We need the frame of a bench-sized slide stainer. Coordinates in mm from the middle of its lower rear edge: x right seen from behind, y forward, z up.

- Rubber feet, M5: (0, 18), (±180, 75), (±180, 490).
- Floor, M4: slide drive x ±53, y 275/415; tub posts x ±180, y 165/525; splash wall x ±110, y 132.
- Rear wall, outside: hood hinges, M5, x ±78/±178, z 216/284; 92 mm exhaust fan (0, 173); valve manifold, M4, x 52/178, z 67; tube bundle (-13, 77); sockets and cover.
- Rear wall, inside: two circuit boards.
- Top rear edge, z 303: hood gasket, 16 wide.
- Front edge, y 570: carries the deck at z 125.7.
- Side panels: x ±206, M4. Drain hose: right side, y 202, z 19.

A hood held just open puts about 8.5 N m on its two hinges; a hand on the slides puts 5.8 N m into the drive. Cooling air enters in front. 250 yearly.

Nearly everything in the stainer bolts to this frame, so I make floor, rear wall and front wall from one blank. Their holes then come from one punching program, and no weld can pull them out of place. It is 1.9 mm steel DC01, turret punched, folded and powder coated.

The sides stay open for assembly. Flanges 34 mm high along the floor and 22 mm deep on the rear wall stiffen the sheet and take the side panels' screws. A 22 mm flange on top gives the 16 mm gasket its seat.

Feet and hinges screw into extruded M5 collars with 3.1 mm of thread, where plain sheet has 1.9. Each hinge carries 4.25 N m over screw rows 68 mm apart, or 63 N on two screws. The drive's 5.8 N m over 106 mm is 55 N on a pair.

Twenty-five slots of 3.5 x 24 mm, low in the front wall, let in air that passes under the tub to the fan.

The part in CadQuery (millimetres):

```python
"""Chassis."""

import cadquery as cq


def both(v):
    return -v, v


def grid(xs, ys, at=(0, 0)):
    """Points at each x and y, measured from a centre."""
    return [(at[0] + x, at[1] + y) for x in xs for y in ys]


GT = 1.9  # chassis and brackets
HT = 2.28  # hinges and deck
COLLAR = 1.2  # height of an extruded, tapped collar
SW, SD, SH = 412, 570, 303
DECK = 128
CY = 345
half = SW / 2

# Places on the rear wall (x, z)
STAINER_SOCKET, SERIAL, GROMMET = (-181, 25), (6, 28), (-13, 77)
SOCKET_SCREWS = grid(both(13), both(13), STAINER_SOCKET)
SERIAL_SCREWS = grid([0], both(12.5), SERIAL)
WALL_HOLES = [(-192, 291), (-55, 291), (-192, 91), (-153, 17), (-56, 17)]
FAN = (0, 173)
FAN_SCREWS = grid(both(41.25), both(41.25), FAN)
BOX_SCREWS = [(-52, 202), (52, 202), (-52, 141), (197, 173), (197, 8), (25, 8)]
CONTROLLER_HOLES = grid(both(61), (-74.5, 0, 74.5), (-128, 208.5))
DRIVER_HOLES = grid((-73, 0, 73), both(34), (-122, 84))
WALL_SCREWS = CONTROLLER_HOLES + DRIVER_HOLES
MANIFOLD_SCREWS = grid(both(63), [12], (115, 55))
TUBE_CLAMP = (22, 62)  # takes the pull of the umbilical
HINGE_SCREWS = grid(both(50), (216, 284), (-128, 0)) + grid(both(50), (216, 284), (128, 0))

# Places on the floor (x, y)
FEET = grid(both(180), [75]) + [(0, 18)] + grid(both(180), [490])
TUB_SCREWS = grid(both(180), both(180), (0, CY))
SPLASH_Y = 122
SPLASH_SCREWS = grid(both(110), [SPLASH_Y + 10])
BRIDGE_SCREWS = grid(both(53), both(70), (0, CY))

# Places on the sides (y, z)
CHASSIS_EARS = [(100, 18), (500, 18), (13, 160), (13, 265)]
DRAIN_EXIT = (CY - 143, 19)


def holes(body, plane, points, d, origin=(0, 0, 0), depth=6):
    cutter = (
        cq.Workplane(plane, origin=origin)
        .workplane(offset=-depth)
        .pushPoints(points)
        .circle(d / 2)
        .extrude(2 * depth)
    )
    return body.cut(cutter)


def collars(body, plane, points, m, inward, origin=(0, 0, 0)):
    """Extruded and tapped holes in a sheet; inward is 1 or -1 along the plane's normal."""
    collar = (
        cq.Workplane(plane, origin=origin)
        .pushPoints(points)
        .circle((m + GT) / 2)
        .extrude(inward * (GT + COLLAR))
    )
    return holes(body.union(collar), plane, points, m, origin)


def channel(plane, origin, height, length):
    """A sheet with both sides folded up."""
    return (
        cq.Workplane(plane, origin=origin)
        .polyline([
            (-half, height), (-half, 0), (half, 0), (half, height),
            (half - GT, height), (half - GT, GT), (GT - half, GT), (GT - half, height),
        ])
        .close()
        .extrude(length)
    )


# Rear wall, floor and front wall, folded from one sheet
spine = (
    cq.Workplane("YZ", origin=(2 * GT - half, 0, 0))
    .polyline([
        (22, SH), (0, SH), (0, 0), (SD, 0), (SD, DECK - HT),
        (SD - GT, DECK - HT), (SD - GT, GT), (GT, GT), (GT, SH - GT), (22, SH - GT),
    ])
    .close()
    .extrude(SW - 4 * GT)
)
spine = spine.edges("|X").edges("<<Y[-2] or <<Z[-2]").fillet(GT)
spine = spine.edges("|X").edges("<Y or <Z").fillet(2 * GT)

floor = channel("XZ", (0, SD - 2 * GT, 0), 34, SD - 4 * GT)
floor = floor.edges("|Y").edges("<<Z[-2]").fillet(GT)
floor = floor.edges("|Y").edges("<Z").fillet(2 * GT)

rear = channel("XY", (0, 0, 36), 22, SH - 2 * GT - 36)
rear = rear.edges("|Z").edges("<<Y[-2]").fillet(GT)
rear = rear.edges("|Z").edges("<Y").fillet(2 * GT)

piece = spine.union(floor).union(rear)

# Rear wall
piece = holes(piece, "XZ", [FAN], 88)
piece = holes(piece, "XZ", [GROMMET], 38)
piece = holes(piece, "XZ", WALL_HOLES + WALL_SCREWS, 3.4)
piece = holes(piece, "XZ", [STAINER_SOCKET], 23)
piece = collars(piece, "XZ", SOCKET_SCREWS, 3, -1)
serial = (
    cq.Workplane("XZ", origin=(0, 3, 0))
    .center(*SERIAL)
    .rect(11, 19.5)
    .extrude(6)
    .edges("|Y")
    .fillet(1)
)
piece = piece.cut(serial)  # DE-9
piece = holes(piece, "XZ", SERIAL_SCREWS, 3)
piece = collars(piece, "XZ", HINGE_SCREWS, 5, -1)
piece = collars(piece, "XZ", FAN_SCREWS, 4, -1)
piece = holes(piece, "XZ", BOX_SCREWS + [TUBE_CLAMP], 4)
piece = collars(piece, "XZ", MANIFOLD_SCREWS, 4, -1)

# Sides and floor
piece = collars(piece, "YZ", CHASSIS_EARS, 4, 1, origin=(-half, 0, 0))
piece = collars(piece, "YZ", CHASSIS_EARS, 4, -1, origin=(half, 0, 0))
piece = collars(piece, "XY", FEET, 5, 1)
piece = holes(piece, "XY", BRIDGE_SCREWS + TUB_SCREWS + SPLASH_SCREWS, 4.5)
piece = holes(piece, "YZ", [DRAIN_EXIT], 16, origin=(half, 0, 0))

# Front wall
inlet = (
    cq.Workplane("XZ", origin=(0, SD + 3, 0))
    .pushPoints([(10 * k, 35) for k in range(-12, 13)])
    .slot2D(24, 3.5, 90)
    .extrude(6)
)
piece = piece.cut(inlet)  # air inlet

result = piece
```
